Behind a niche in a robot's column sit a camera, a small projector and two loudspeakers. One carrier holds them all, on the front faces of two uprights.

Datum: those faces, the middle between the uprights, and the lower screw holes.

- Upright holes, 3.3 mm: 80 mm to each side, at heights 0 and 78. Each upright is 60.3 mm wide, with its holes in the middle, which leaves 99.7 mm open between the two.
- Camera, 80 × 18 × 20 mm: back face 30 mm forward at height 6, looking 20° up. It has two M3 threads 45 mm apart and a plug in its back, 32 mm off centre.
- Projector: 28 mm body and a flange with screws 40 mm apart. The flange seats 30.5 mm forward at height 70, looking 31° down.
- Speakers, 40 mm square, holes 33 × 33 mm, 18 mm deep: 36 mm forward at height 125, 85 mm to each side.
- A cable bundle climbs 16 mm behind the datum face and needs a tie at height 143.

Loads are only the devices' own weight. 20 a year.

Four devices look in three directions, and all have to line up with fixed openings. One printed nylon piece sets every angle, so the fitter has nothing to adjust, and 20 a year wouldn't pay for a mould.

A 3 mm plate, 220 × 164 mm, lies on the uprights with four screws. Blocks grow forward from it to each seat. The camera's block is hollow behind a 3 mm wall, so its screws and plug go in from the back, the plug through a 9 × 15 mm window. The projector's body passes through a 28.6 mm bore.

Each speaker has a cup of 37 mm bore, closed at the back to keep the rear sound in, with a 7 mm hole in the top for its lead. The lead is only 3 mm thick, so the fitter seals the hole round it with silicone; left open, it would let rear sound out. Speakers and projector are held by tapping screws in 2.3 mm pilots. A lug reaches back between the uprights, with a slot for the cable tie.

CAD program (FreeCAD, mm):

```python
"""Sensor carrier. Holds camera, projector and both speakers behind the column's niche.

Drawn where it sits in the robot: -y is forward, z is the height above the floor, and the brief's datum lies at x = 0, y = -54.1, z = 362.
"""

import math
import FreeCAD as App
import Part
from FreeCAD import Vector

LEFT = Vector(1, 0, 0)
BACK = Vector(0, 1, 0)
DOWN = Vector(0, 0, -1)
SIDES = (1, -1)
FAR = 2000


def grid(dx, dy, x=0, y=0):
    return [(x + i * dx / 2, y + j * dy / 2) for i in SIDES for j in SIDES]


T15 = 1.52
SHELL = 3  # thickness of the plate, the camera's wall and the cups' backs
CLEAR = {2.5: 2.9, 3: 3.4, 4: 4.5, 5: 5.5, 6: 6.6, 8: 9}
SKIRT_TOP = 322
COLUMN_BACK = -24
COLUMN_FRONT = -115
COLUMN_LEAN = 2.3
NOOK_Z = (346, 408, 440)
NOOK_Y = -91
NOOK_CAMERA_Z = 375
LENS_Z = 423
SPEAKER_X = 85
SPEAKER_Z = 487
BULKHEAD_Y = COLUMN_BACK - T15
CAMERA, CAMERA_SCREWS, CAMERA_PLUG_X, PLUG_WINDOW = (80, 18, 20), [(22.5, 0), (-22.5, 0)], 32, (9, 15)  # USB-C
UPRIGHT_T = 28.575
UPRIGHT_X = 80
UPRIGHT_Y = BULKHEAD_Y - UPRIGHT_T
CARRIER_Z, CARRIER_SCREWS, CUP_Y, SPEAKER_SCREWS = (350, 514), (362, 440), -90, grid(33, 33)
LOOM_Y, TIE_Z, TIE_X, TIE_Y = -38, 505, 16, -46  # the column's cables, and the saddle that they are tied to


def at(point, tilt=90):
    """A place whose z is tilted from up towards the front."""
    return App.Placement(point, App.Rotation(LEFT, tilt))


def block(xs, ys, zs, place=App.Placement(), radius=0):
    """A box between the given limits; radius rounds its edges along z."""
    box = Part.makeBox(xs[1] - xs[0], ys[1] - ys[0], zs[1] - zs[0], Vector(xs[0], ys[0], zs[0]))
    if radius:
        box = box.makeFillet(radius, [e for e in box.Edges if abs(e.Vertexes[0].Z - e.Vertexes[1].Z) > 0.01])
    return box.transformed(place.toMatrix())


def bore(points, d, depth, place):
    """Cylinders that go down from the place's xy plane."""
    return [Part.makeCylinder(d / 2, depth, Vector(x, y, 0), DOWN).transformed(place.toMatrix()) for x, y in points]


def plug_window(place, x):
    wide, high = PLUG_WINDOW
    return block((x - wide / 2, x + wide / 2), (-high / 2, high / 2), (1 - 2 * SHELL, 1), place, 2.5)


def column_front(z):
    return COLUMN_FRONT + (z - SKIRT_TOP) * math.tan(math.radians(COLUMN_LEAN))


def nook_place(z, lip, depth):
    """A place depth behind the niche's face at height z; its z looks out through that face."""
    slope = (column_front(lip) - NOOK_Y) / (lip - NOOK_Z[1])
    face = at(Vector(0, NOOK_Y + slope * (z - NOOK_Z[1]), z), 90 - math.degrees(math.atan(slope)))
    return face * App.Placement(Vector(0, 0, -depth), App.Rotation())


NOOK_CAMERA = nook_place(NOOK_CAMERA_Z + 0.5, NOOK_Z[0], CAMERA[2] + 0.5)
PROJECTOR_PLACE, PROJECTOR_D, PROJECTOR_SCREWS = nook_place(LENS_Z, NOOK_Z[2], 18), 28, [(20, 0), (-20, 0)]
SPEAKER_PLACES = [at(Vector(side * SPEAKER_X, CUP_Y, SPEAKER_Z)) for side in SIDES]
PLATE_PLACE = at(Vector(0, UPRIGHT_Y - SHELL, 0))

# plate and seats, cut flush with the plate's back
carrier = block((-110, 110), CARRIER_Z, (-SHELL, 0), PLATE_PLACE, 6)
seats = [(NOOK_CAMERA, 86, 24), (PROJECTOR_PLACE, 52, 36), *[(place, 44, 44) for place in SPEAKER_PLACES]]
for place, wide, high in seats:
    carrier = carrier.fuse(block((-wide / 2, wide / 2), (-high / 2, high / 2), (-60, 0), place))
carrier = carrier.cut(block((-FAR, FAR), (UPRIGHT_Y, FAR), (0, FAR))).removeSplitter()

# cable saddle
saddle = block((-TIE_X, TIE_X), (UPRIGHT_Y, LOOM_Y - 2), (TIE_Z - 7, TIE_Z + 7))
carrier = carrier.fuse(saddle).removeSplitter()
carrier = carrier.cut(block((-TIE_X, TIE_X), (TIE_Y - 4, TIE_Y), (TIE_Z - 3, TIE_Z + 3)))

# plate screws
cuts = bore([(side * UPRIGHT_X, z) for side in SIDES for z in CARRIER_SCREWS], CLEAR[4], SHELL, PLATE_PLACE)

# camera
cuts.append(block((-40, 40), (-9, 9), (-80, -SHELL), NOOK_CAMERA))
cuts += bore(CAMERA_SCREWS, CLEAR[3], SHELL, NOOK_CAMERA)
cuts.append(plug_window(NOOK_CAMERA, -CAMERA_PLUG_X))

# projector
cuts += bore([(0, 0)], PROJECTOR_D + 0.6, 80, PROJECTOR_PLACE)
cuts += bore(PROJECTOR_SCREWS, 2.3, 10, PROJECTOR_PLACE)

# speakers, each with a cable hole through the top of its cup
for place in SPEAKER_PLACES:
    cuts += bore([(0, 0)], 37, UPRIGHT_Y - CUP_Y - SHELL, place)
    cuts += bore(SPEAKER_SCREWS, 2.3, 10, place)
    cuts.append(Part.makeCylinder(7 / 2, 30, Vector(0, 0, -13), BACK).transformed(place.toMatrix()))

for tool in cuts:
    carrier = carrier.cut(tool)

result = carrier.removeSplitter()
Part.show(result)
```
